This wall closes the wet side of a small magnet-driven pump, so that no shaft has to pass through it. Datum: the casing's face, heights toward the motor.
- The casing has a 56 mm bore, widened to 58.8 over its first 2.8 mm, where a 55 x 2 O-ring already lies. Four 3.5 mm tapping screws, 53 apart in a square.
- The motor's housing has a foot 68 mm square and is held by the same screws.
- The wet magnet, 22 mm across, turns from 3 to 16. The dry magnet turns around it from 4, with a 29 mm bore that is closed at 26.
- A fixed 5 mm ceramic spindle carries the impeller and ends at 23. This part must hold it.
- Pressure: 2.5 bar of crop chemical.
- 40,000 a year.

A metal wall between turning magnets would heat up with eddy currents, so this is a moulding, in glass-filled polypropylene for the chemicals.

The can has to be thin, since its wall widens the magnetic gap. It is about 1.5 mm thick and 27.6 mm across, 0.7 mm clear of the dry magnet. At 2.5 bar its hoop stress is 0.25 x 12.3 / 1.5, about 2 MPa.

A 3 mm flange takes the screws. Under it a ring, 55.6 mm across, reaches 4 mm into the casing and squeezes the O-ring to 1.6 mm, a fifth. Its nose has a 20 degree ramp with rounded edges, so that it doesn't cut the seal on its way in.

Inside the can's end, a boss with a 4.91 mm bore grips the spindle over its last 6.6 mm. That press of 0.09 mm strains the plastic by 1.8%, which is a lot, so it needs a pressing trial before release.

The model, in CadQuery:

```python
"""Pump cup."""

from math import radians, tan
import cadquery as cq

DRAFT = 1
FINE_DRAFT = 0.6
RAMP = tan(radians(20))
RAMP_ROUND = 0.5
CUP_RAMP_L = 1.4
CHAMBER_D = 56
CASING_TOP = 50
PUMP_FLANGE = 68
PUMP_BOLTS = 53
PUMP_T = 3
CAN_D = 27
CAN_TOP = 75
SPINDLE_SEAT = 4.91
MAGNET_Z = (53, 66)


def turned(profile):
    """A profile of (radius, z), revolved about z."""
    return cq.Workplane("XZ").polyline(profile).close().revolve(360, (0, 0, 0), (0, 1, 0))


def pump_flange():
    return cq.Sketch().rect(PUMP_FLANGE, PUMP_FLANGE).vertices().fillet(9)


def make_pump_cup():
    """Closes the casing, and parts the liquid from the drive magnet. The casing's face, from which the brief measures, lies on z = 50."""
    plug, can, nose, top = CHAMBER_D / 2 - 0.2, CAN_D / 2, CASING_TOP - 4, CASING_TOP + PUMP_T
    casing_face = cq.Workplane("XY", origin=(0, 0, CASING_TOP))

    flange = casing_face.placeSketch(pump_flange()).extrude(PUMP_T, taper=DRAFT)
    rim = (
        turned([(plug - 2.5, CASING_TOP), (plug - 2.3, nose), (plug - CUP_RAMP_L * RAMP, nose), (plug, nose + CUP_RAMP_L), (plug, CASING_TOP)])
        .edges("%CIRCLE")
        .filter(lambda e: e.radius() > plug - 1 and e.Center().z < CASING_TOP - 1)
        .fillet(RAMP_ROUND)
    )
    can_wall = cq.Workplane("XY", origin=(0, 0, top)).circle((CAN_D + 0.6) / 2).extrude(CAN_TOP - top, taper=FINE_DRAFT)
    magnet_room = turned([(0, CASING_TOP), (can - 1.2, CASING_TOP), (can - 1.5, CAN_TOP - 2), (5.2, CAN_TOP - 2), (5, MAGNET_Z[1] + 0.4), (0, MAGNET_Z[1] + 0.4)])
    spindle_seat = casing_face.circle(SPINDLE_SEAT / 2).extrude(CAN_TOP - 2 - CASING_TOP)
    bolt_holes = casing_face.rarray(PUMP_BOLTS, PUMP_BOLTS, 2, 2).circle(3.9 / 2).extrude(PUMP_T)

    return flange.union(rim).union(can_wall).cut(magnet_room).cut(spindle_seat).cut(bolt_holes)


result = make_pump_cup()
```
